This shaft carries the truck's drive wheel on one end and is driven by a bevel crown gear on the other. Measure along its axis from the wheel's middle plane, positive toward the gear.

- Wheel hub: bore 45 mm, web from -22 to -10, five M10 screws on a 76 mm circle.
- Gear case: begins at 6, with a 40 mm lip seal from 6 to 13.
- Taper bearing 30207: inner ring, bore 35, from 19.25 to 36.25, its larger end toward the gear.
- Crown gear with its shim: bore 35, from 36.25 to 100, key 10 × 8 × 40.
- Taper bearing 30206: inner ring, bore 30, from 100 to 116, its larger end toward the gear.

Both inner rings and the gear must be clamped endwise as one stack. The wheel carries 1,000 kg and passes 400 Nm at peak; the tyre is 230 mm in diameter. Oil on the gear side, dirty water on the wheel side. 200 a year.

The wheel overhangs its bearings, so the section at the first one decides. The load acts some 34 mm from that bearing's pressure centre. Weight and peak push together make 10.4 kN, which bends the 35 mm seat with 84 MPa; 400 Nm adds 48 MPa of shear, 118 MPa combined. The load turns round the shaft at every revolution, so I choose 42CrMo4 for its fatigue strength.

It is turned from bar with a 100 mm flange, 13 mm thick, which takes the five wheel screws. A short spigot centres the hub. The seal's land is induction-hardened against grit and ground together with both bearing seats.

But for one grinding groove, diameters only step down from flange to tip: 40, 35, 30. Everything therefore goes on from one end, against one shoulder; the two inner rings are pressed on, as their seats are 0.01 mm over the bores. The tip stops 0.5 mm inside the last ring, so a washer under an M10 screw clamps the stack and not the shaft. The keyway is 5 mm deep.

In a plain corner between the 35 mm seat and its shoulder, grinding would leave a radius, and the ring would ride on it instead of meeting the shoulder. So the seat has a groove against the shoulder, 2 mm wide and 0.5 mm deep, with 0.5 mm radii in its corners. The 34 mm left there is bent with 57 MPa, but radii so small raise this about 2.6 times, to some 150 MPa at the surface. Quenched and tempered 42CrMo4 bears about 300 MPa of turning bending in a shaft of this size, so the groove holds.

The part in OpenSCAD (millimetres):

```openscad
// Wheel shaft.

$fn = 192;

PITCH = 1.5;  // M10
BEARING_FIT = 0.01;
CUP_Y = 18;
FAR_CONE_Y = 100;
WHEEL_PCD = 76;
WEB_Y = [-22, -10];
WHEEL_KEY_Y = 68;
SEAT_GROOVE = [2, 0.5];  // width, depth; the grinding wheel runs out here, so the ring meets its shoulder

near = 17.5 + BEARING_FIT / 2;
far = 15 + BEARING_FIT / 2;
end = FAR_CONE_Y + 15.5;
wide = SEAT_GROOVE[0];
deep = SEAT_GROOVE[1];
eps = 0.5;

function arc(centre, r, from, to, steps = 16) =
    [for (i = [0:steps]) let (a = from + (to - from) * i / steps) centre + r * [cos(a), sin(a)]];

// The solid that a profile of [radius, z] sweeps about z.
module turn(profile) {
    rotate_extrude() polygon(profile);
}

// Blind thread, drilled three pitches deeper.
module tapped(size, pitch, depth) {
    core = (size - pitch) / 2;
    bottom = depth + 3 * pitch;
    turn([[0, 1], [size / 2, 1], [size / 2, -depth], [core, -depth], [core, -bottom], [0, -bottom - 0.6 * core]]);
}

// Round-ended keyway along z, cut outward along x.
module key_slot(length, width, height) {
    hull()
        for (z = [-1, 1] * (length - width) / 2)
            translate([0, 0, z]) rotate([0, 90, 0]) cylinder(d = width, h = height);
}

difference() {
    turn(concat(
        [[0, WEB_Y[0]], [21.4, WEB_Y[0]], [22.4, WEB_Y[0] + 1], [22.4, WEB_Y[1]], [50, WEB_Y[1]], [50, 3],
         [20, 3], [20, CUP_Y - 0.5], [19.3, CUP_Y + 1.25]],
        arc([near, CUP_Y + 1.25 + deep], deep, 270, 180),
        arc([near, CUP_Y + 1.25 + wide - deep], deep, 180, 90),
        [[near, FAR_CONE_Y - 1.5], [near - 1, FAR_CONE_Y - 0.5], [far, FAR_CONE_Y - 0.5],
         [far, end - 1], [far - 1, end], [0, end]]
    ));

    // DIN 6885 key 10 x 8
    translate([12.5, 0, WHEEL_KEY_Y]) key_slot(40, 10, 10);

    // wheel bolts
    for (k = [0:4])
        rotate([0, 0, 360 * k / 5])
            translate([WHEEL_PCD / 2, 0, WEB_Y[1] - eps])
                cylinder(d = 10, h = 13 + 2 * eps);

    translate([0, 0, end]) tapped(10, PITCH, 20);
}
```
